Two half rollers of a mecanum wheel run on this pin, one on each side of an aluminium bracket; 3,200 pins are needed a year. Along the pin from its middle, the bracket's 10.47 mm bore runs from -9.5 to 8 mm, with a 0.5 mm chamfer at each mouth, and the pin must not move in it. On both sides a hardened washer with a 10.2 mm bore, its edges chamfered 0.4 mm, rests at 9.5 mm. Needles then run directly on the pin: on 10 mm diameter from 12 to 24 mm, and on 8 mm from 33 to 43 mm. A washer and a standard circlip for 8 mm shafts end the row, with the circlip's inner face at 48.5 mm. In a bump one half roller carries 1,500 N, centred 30 mm out, and traction pushes along the pin with 267 N.

Needles running on the pin ask for a hard surface, and bumps ask for a tough core: 16MnCr5, turned, case hardened, and ground on seat and raceways.

The root stays 10 mm thick up to 28 mm. At the bracket's face a bump gives 1,500 × 20.5 / 98 = 314 MPa; an 8 mm root would see about 610 MPa. A cone from 28 to 32 mm leads down to 8 mm and guides the inner bearing's seal on to the root.

Only the seat touches the bore: 10.5 mm in a 10.47 mm bore, with a tapered lead 1 mm long. The 10 mm root ahead of it passes the bore freely. A collar, 13 mm across and 1.5 mm thick, stops the press and fills the bracket's short side, so both washers rest 9.5 mm from the middle. Its inner corners have 0.5 mm fillets. Grooves of 7.6 mm diameter take the circlips. The pin is 112 mm long.

The model, in build123d:

```python
"""Pin."""

from build123d import *

PIN_D, PIN_L, PIN_CHAMFER = 8, 112, 0.7
PIN_GROOVE_D, PIN_GROOVE_W, PIN_GROOVE_AT = 7.6, 0.9, 48.5  # DIN 471 for 8 mm
PIN_ROOT_D, PIN_CONE = 10, (28, 32)  # the thicker root keeps the needles within 1.3 mrad in a bump; the cone leads the seal on
PIN_SEAT_D, PIN_SEAT_LEAD, PIN_COLLAR_D, PIN_COLLAR_T, PIN_FILLET = 10.5, 1, 13, 1.5, 0.5  # only the seat touches the bracket; the collar stops the press
BOSS_END = 9.5
FROM_AXIS = (Align.MIN, Align.CENTER)


def section(points):
    """Half section of a turned piece: (radius, height) corners."""
    with BuildSketch(Plane.XZ) as half:
        with BuildLine():
            Polyline(*points, close=True)
        make_face()
    return half.sketch


PIN_STOP = BOSS_END - PIN_COLLAR_T
PIN_ARM = [(PIN_D / 2, PIN_L / 2), (PIN_D / 2, PIN_CONE[1]), (PIN_ROOT_D / 2, PIN_CONE[0]), (PIN_ROOT_D / 2, BOSS_END)]
PIN_NEAR = [*PIN_ARM, (PIN_COLLAR_D / 2, BOSS_END)]
PIN_FAR = [(r, -z) for r, z in [*PIN_ARM, (PIN_SEAT_D / 2, BOSS_END - PIN_SEAT_LEAD)]] + [(PIN_SEAT_D / 2, PIN_STOP), (PIN_COLLAR_D / 2, PIN_STOP)]

with BuildPart() as pin:
    revolve(section([(0, PIN_L / 2), *PIN_NEAR, *PIN_FAR[::-1], (0, -PIN_L / 2)]), Axis.Z)
    circles = pin.edges().filter_by(GeomType.CIRCLE)
    fillet(circles.filter_by_position(Axis.Z, PIN_STOP, BOSS_END).sort_by(SortBy.RADIUS)[:2], PIN_FILLET)
    ends = pin.edges().filter_by(GeomType.CIRCLE).group_by(Axis.Z)
    chamfer(ends[0] + ends[-1], PIN_CHAMFER)
    with BuildSketch(Plane.XZ):
        with Locations(*[(PIN_GROOVE_D / 2, side * (PIN_GROOVE_AT + PIN_GROOVE_W / 2)) for side in (1, -1)]):
            Rectangle(1, PIN_GROOVE_W, align=FROM_AXIS)
    revolve(axis=Axis.Z, mode=Mode.SUBTRACT)

result = pin.part
```
